This lid closes the roof hatch of a small camera-driven robot, carries the camera's hood and lets warm air out; 20 a year. Measured along the robot from the roof's crest, the roof falls 15° forward to the nose face at 104.5 mm, where a plate ends 30 mm below the crest, and 1.5° astern for 91 mm, then 15.5°. The hatch is 66 mm wide, from 97 mm ahead to 112 mm astern. M2 threads lie 40.5 mm each side of the middle, at 50.5 mm ahead and at 46 and 124.5 mm astern.

The hood's body, 26.5 mm wide, sinks in from the nose back to 72 mm ahead, its underside 25.5 mm below the crest; its two M2 screws come from below, 61 mm ahead and 9 mm each side. The camera's lead needs an anchor behind it. A 46 mm wide finger well starts 117 mm astern, and handle feet stand from 129 mm. Expect splashes.

The lid has to follow three roof slopes and wrap over the nose, which suits sintered PA12: no tool is needed for 20 a year. It is printed on end so that the long faces don't warp.

A 2 mm flange, 80 mm wide, lies on the roof round the hatch, and six ears reach out to the screws. Countersunk holes keep the heads flush. Two lips, 3 mm deep, drop into the hatch with 0.3 mm of play a side, so the lid is located sideways before any screw goes in. Lengthwise they stop 4 mm short of the hatch at each end, and the bend over the nose and the roof's slopes guide the lid.

The middle is raised 4.5 mm and hollowed to a 2.5 mm skin. Its top stays level to a step near the rear, and three 16 mm wide outlets open astern in that step, out of falling rain. The hood's opening has 0.3 mm of play all round. Behind it hangs a slotted lug, so that a cable tie takes any pull on the camera's lead. The underside is relieved over the finger well.

The part in CadQuery (millimetres):

```python
"""Cover. -y is ahead and z up; the roof's crest lies at y = -9, z = 114."""

import math
import cadquery as cq

FAR = 400  # a cut that goes through everything
GAP = 0.3  # round sintered faces that locate something; they stray by 0.25
M2_CLEAR = 2.4
M2_SINK = 4.6  # for ISO 10642 heads
SEAM_Z = 53.5
SHELF_Y = -109.5
PANEL_HALF = 51
NOSE_Y, NOSE_LOW, NOSE_R, CREASE_R = -113.5, 59, 3.5, 2
CREST, KNEE_Y, GLACIS, ROOF_FALL, REAR_FALL = (-9, 114), 82, 15, 1.5, 15.5
TAIL_Y = 143
TAIL_Z = 84
TAIL_RAKE = 41
HATCH_HALF, HATCH_FROM, HATCH_TO, LIP_T, LIP_H = 33, -106, 103, 2, 3
GRIP_HALF = 23
GRIP_FROM = 108
FLANGE_HALF, FLANGE_T, RAISED_HALF, RAISED_H = 40, 2, 35.5, 4.5
COVER_END, STEP_Y, STEP_RUN = 120, 86.5, 2
EAR_YS, EAR_HALF, EAR_ROOT, EAR_TIP, EAR_SCREW_X = (-59.5, 37, 115.5), 46.5, 27, 13, 40.5
SILL_Y = -109.5  # the cover's sill ends here under the hood, in a blunt edge
OUTLET_XS, OUTLET_W, OUTLET_H = (-20, 0, 20), 16, 1.6
PLATE_TOP = 84
HOOD_W = 26.5
HOOD_TOP = 113
HOOD_LOW = 88.5
HOOD_R = 3.5
TUBE_END, HOOD_SCREW_X, HOOD_SCREW_Y = -81, 9, -70
TIE_R = 3
TIE_W = 2.5
TIE_T = 1
TIE_LUG, CAMERA_TIE_AT = (2, 8), (0, -55, 94)


def tan(degrees):
    return math.tan(math.radians(degrees))


def height(line, y):
    """Of a line of (y, z) points, which runs on past its ends."""
    (y0, z0), (y1, z1) = next((pair for pair in zip(line, line[1:]) if y <= pair[1][0]), line[-2:])
    return z0 + (z1 - z0) * (y - y0) / (y1 - y0)


def inset(corners, depths):
    """A clockwise outline with each edge moved inward by its own depth."""
    edges = []
    for a, b, depth in zip(corners, corners[1:] + corners[:1], depths):
        ny, nz = (b[1] - a[1]) / math.dist(a, b), (a[0] - b[0]) / math.dist(a, b)
        edges.append((ny, nz, ny * a[0] + nz * a[1] + depth))
    return [((c * e - b * f) / (a * e - b * d), (a * f - c * d) / (a * e - b * d)) for (a, b, c), (d, e, f) in zip(edges[-1:] + edges, edges)]


KNEE = (KNEE_Y, CREST[1] - (KNEE_Y - CREST[0]) * tan(ROOF_FALL))
ROOF = [(NOSE_Y, CREST[1] - (CREST[0] - NOSE_Y) * tan(GLACIS)), CREST, KNEE, (TAIL_Y, KNEE[1] - (TAIL_Y - KNEE_Y) * tan(REAR_FALL))]
HULL = [(SHELF_Y, SEAM_Z), (NOSE_Y, NOSE_LOW), *ROOF, (TAIL_Y, TAIL_Z), (TAIL_Y - (TAIL_Z - SEAM_Z) / tan(TAIL_RAKE), SEAM_Z)]


def on_roof(y, lift=0):
    """A workplane that lies along the roof, lifted off it."""
    rise = height(ROOF, y + 0.5) - height(ROOF, y - 0.5)
    return cq.Workplane(cq.Plane((0, y, height(ROOF, y)), (1, 0, 0), (0, -rise, 1))).workplane(offset=lift)


def tie_lug(place, high):
    """Wires lie along its edge, and a cable tie goes through its slot and round them"""
    base = (True, True, False)
    slot_z = math.sqrt(TIE_R**2 - (TIE_LUG[0] / 2) ** 2)
    slot = cq.Workplane("XY", origin=(0, 0, slot_z)).box(TIE_LUG[0], TIE_W + 1, TIE_T + 1, centered=base)
    return cq.Workplane("XY").box(*TIE_LUG, high, centered=base).cut(slot).translate(place)


def across(corners, half, rounds):
    """A side view's solid, half to each side; rounds gives (corner's number, radius) pairs."""
    body = cq.Workplane("YZ", origin=(-half, 0, 0)).polyline(corners).close().extrude(2 * half)
    for k, radius in rounds:
        body = body.edges(cq.selectors.NearestToPointSelector((0, *corners[k]))).fillet(radius)
    return body


def hull(half, lift=0):
    """The upper hull, with nose and roof moved out by lift."""
    return across(inset(HULL, [0, -lift, -lift, -lift, -lift, 0, 0, 0]), half, [(2, NOSE_R + lift), (3, CREASE_R + lift)])


def raised(half, lift, step):
    """The cover's raised middle: level from the crest to its step."""
    line = inset(HULL, [0, -lift, -lift, -lift, -lift, 0, 0, 0])
    top = CREST[1] + lift
    brow = (line[2][0] + (top - line[2][1]) / tan(GLACIS), top)
    corners = [*line[:3], brow, (step, top), (step + STEP_RUN, height(line[2:6], step + STEP_RUN)), *line[5:]]
    return across(corners, half, [(2, NOSE_R + lift), (3, CREASE_R + lift)])


def stretch(start, end):
    """Everything between two places along y."""
    return cq.Workplane("XY", origin=(0, start, 0)).box(FAR, end - start, FAR, centered=(True, False, True))


cover = hull(FLANGE_HALF, FLANGE_T).union(raised(RAISED_HALF, RAISED_H, STEP_Y))
ear = [(FLANGE_HALF, EAR_ROOT / 2), (EAR_HALF, EAR_TIP / 2), (EAR_HALF, -EAR_TIP / 2), (FLANGE_HALF, -EAR_ROOT / 2)]
for y in EAR_YS:
    cover = cover.union(on_roof(y).polyline(ear + [(-u, -v) for u, v in ear]).close().extrude(FLANGE_T))
cover = (
    cover.cut(hull(PANEL_HALF))
    .cut(cq.Workplane("XY").box(FAR, FAR, PLATE_TOP, centered=(True, True, False)))
    .cut(on_roof(COVER_END).box(FAR, FAR, FAR, centered=(True, False, True)))
)

# lips that locate it in the hatch
hollow = HATCH_HALF - GAP - LIP_T
ends = (HATCH_FROM + 4, HATCH_TO - 4)
line = [(y, height(ROOF, y)) for y in (ends[0], CREST[0], KNEE_Y, ends[1])]
lip = (
    cq.Workplane("YZ", origin=(hollow, 0, 0))
    .polyline([(y, z + 1) for y, z in line] + [(y, z - LIP_H) for y, z in line[::-1]])
    .close()
    .extrude(LIP_T)
)
cover = cover.union(lip).union(lip.mirror("YZ"))

# hollow under the raised middle
cover = cover.cut(raised(hollow, FLANGE_T, STEP_Y - LIP_T).intersect(stretch(HATCH_FROM, HATCH_TO)))
# and over the finger well
cover = cover.cut(hull(GRIP_HALF, RAISED_H - FLANGE_T).intersect(stretch(GRIP_FROM, FAR)))

# the hood's neck
neck = (
    cq.Workplane("XZ", origin=(0, TUBE_END + GAP, (HOOD_TOP + HOOD_LOW) / 2))
    .rect(HOOD_W + 2 * GAP, HOOD_TOP - HOOD_LOW + 2 * GAP)
    .extrude(FAR)
    .edges("|Y")
    .fillet(HOOD_R + GAP)
)
above_sill = cq.Workplane("XY", origin=(0, SILL_Y, 0)).box(HOOD_W + 2 * GAP, TUBE_END - SILL_Y, FAR, centered=(True, False, False))
outlets = (
    cq.Workplane("XY", origin=(0, STEP_Y, CREST[1] + FLANGE_T - OUTLET_H / 2 - GAP))
    .pushPoints([(x, 0) for x in OUTLET_XS])
    .box(OUTLET_W, 4 * LIP_T, OUTLET_H)
)
cover = cover.cut(neck).cut(above_sill).cut(outlets)

for y in EAR_YS:
    cover = (
        cover.copyWorkplane(on_roof(y, FLANGE_T))
        .pushPoints([(-EAR_SCREW_X, 0), (EAR_SCREW_X, 0)])
        .cskHole(M2_CLEAR, M2_SINK, 90, FLANGE_T + 1)
    )
cover = (
    cover.copyWorkplane(on_roof(HOOD_SCREW_Y, RAISED_H))
    .pushPoints([(-HOOD_SCREW_X, 0), (HOOD_SCREW_X, 0)])
    .hole(M2_CLEAR, RAISED_H)
)
cover = cover.union(tie_lug(CAMERA_TIE_AT, height(ROOF, CAMERA_TIE_AT[1] + TIE_LUG[1] / 2) + FLANGE_T + GAP - CAMERA_TIE_AT[2]))

result = cover
```
